We trim the balance of a lifting head by raising or lowering the foot of each support spring. Design that foot.

Measure from the deck, z = 0. A fixed stainless M6 stud stands on the axis up to z = 18. The spring, 23.7 mm outside and 20.9 inside, stands with its lower end at z = 7 and must be adjustable by 3 mm either way. Around it is a post with a 28 mm bore and 44 mm outside. The only access, once all is assembled, is a window in one side of the post, 16 mm wide and from z = 0 to 12. The fitter must be able to adjust the part through it with a simple tool, against 28 N of spring force. The setting is then locked with adhesive. The yearly need is 600.

The M6 stud is already there, so the foot becomes a nut on it: one turn moves the spring by 1 mm.

The flange is 26 mm across and 4 mm thick, 1 mm clear of the post all round. From z = 3 it can go down 3 mm to the deck. A 20.5 mm spigot, 3 mm high, centres the spring and lengthens the thread to 7 mm.

For turning, the flange's edge has twelve 2 mm holes, 4 mm deep, for a plain pin. In the 16 mm window a radial pin can swing about 37°. The holes are 30° apart, so the next one always comes within reach. At the highest setting they lie at z = 8, still inside the window.

Brass turns and drills quickly and does not gall on the stainless stud. The pad is turned and tapped from bar, and its pin holes are drilled in a jig.

The part in CadQuery (millimetres):

```python
"""Spring pad. A nut on the M6 stud. A pin through the post's window turns it, with all assembled: 3 mm and 5% of the spring force either way.
Here z = 0 is the underside of the flange, which lies 3 mm above the deck at the middle setting."""

import cadquery as cq

SPRING_D = 23.7
SPRING_WIRE = 1.4
SPRING_SPIGOT = SPRING_D - 2 * SPRING_WIRE - 0.4
PAD_D = 26
PAD_T = 4
PAD_H = 7
TOMMY_D = 2
TOMMY_DEPTH = 4

pad = (
    cq.Workplane("XY")
    .circle(PAD_D / 2)
    .extrude(PAD_T)
    .faces(">Z")
    .workplane()
    .circle(SPRING_SPIGOT / 2)
    .extrude(PAD_H - PAD_T)
    .faces(">Z")
    .workplane()
    .hole(6)
)

tommy = (
    cq.Workplane("YZ", origin=(PAD_D / 2, 0, PAD_T / 2))
    .circle(TOMMY_D / 2)
    .extrude(-TOMMY_DEPTH)
)
for a in range(15, 360, 30):
    pad = pad.cut(tommy.rotate((0, 0, 0), (0, 0, 1), a))

result = pad
```
